Two TO-220 transistors on a circuit board lose about 1 W each and need cooling. They stand upright 18 mm apart, against a flat vertical face with a 0.3 mm insulating pad between. One M3 screw midway between them, 12.5 mm above the board, pulls a clamp onto both with 470 N and needs a thread in your part.

The part stands on the board. Two M3 screws come up through it, 36 mm apart, 3 mm behind the flat face and centred on the clamp screw. They reach about 4.4 mm in.

Fan air at up to 40 °C moves along the board, parallel to the flat face. There is room for 56 mm along the air, 26 mm behind the face and 28 mm above the board. Each controller has three, so 1,800 a year.

The air runs parallel to the face, so a constant section with fins along the air suits it. That can be sawn from an extruded bar of 6063-T6, then drilled, tapped and black anodised.

The base is 6 mm thick and 25 mm high. That gives the clamp screw two diameters of thread. If half of that surface carries the 470 N, the shear is 470/(π x 3 x 6 x 0.5) = 17 MPa. It also puts the two board screws in the middle of the base, with 6 mm of thread each.

Four fins, 16 mm long and 2 mm thick, leave gaps of 5.7 mm, open enough to extrude and to pass air. The clamp hole comes out in the middle gap, clear of the fins.

A 50 mm length has about 8,000 mm² in the air. At a modest 10 W/m²K, 2 W warms it by 2/(0.008 x 10) = 25 K, to about 65 °C.

The part in OpenSCAD (millimetres):

```openscad
// Heat sink.

$fn = 96;

SINK_L = 50;
SINK_H = 25;
SINK_BASE = 6;
FIN_L = 16;
FIN_T = 2;
FINS = 4;
SINK_SCREW_PITCH = 36;
SINK_THREAD = 6;
SINK_DRILL = 8;
CLAMP_Z = 12.5;
FILLET = 0.8;
eps = 0.01;

module section() {
    // Rounds the outer and the inner corners alike
    offset(r = FILLET) offset(r = -2 * FILLET) offset(delta = FILLET) {
        translate([-SINK_BASE, 0]) square([SINK_BASE, SINK_H]);
        for (i = [0 : FINS - 1])
            translate([-SINK_BASE - FIN_L, i * (SINK_H - FIN_T) / (FINS - 1)])
                square([FIN_L + eps, FIN_T]);
    }
}

module screw_hole() {
    translate([0, 0, -eps]) {
        cylinder(r = 1.5, h = SINK_THREAD + eps);
        cylinder(r = 1.25, h = SINK_DRILL + eps);
    }
}

difference() {
    rotate([90, 0, 90])
        linear_extrude(height = SINK_L, center = true, convexity = 10)
            section();

    for (s = [-1, 1])
        translate([s * SINK_SCREW_PITCH / 2, -SINK_BASE / 2, 0])
            screw_hole();

    translate([0, eps, CLAMP_Z])
        rotate([90, 0, 0])
            cylinder(r = 1.5, h = SINK_BASE + 2 * eps);
}
```
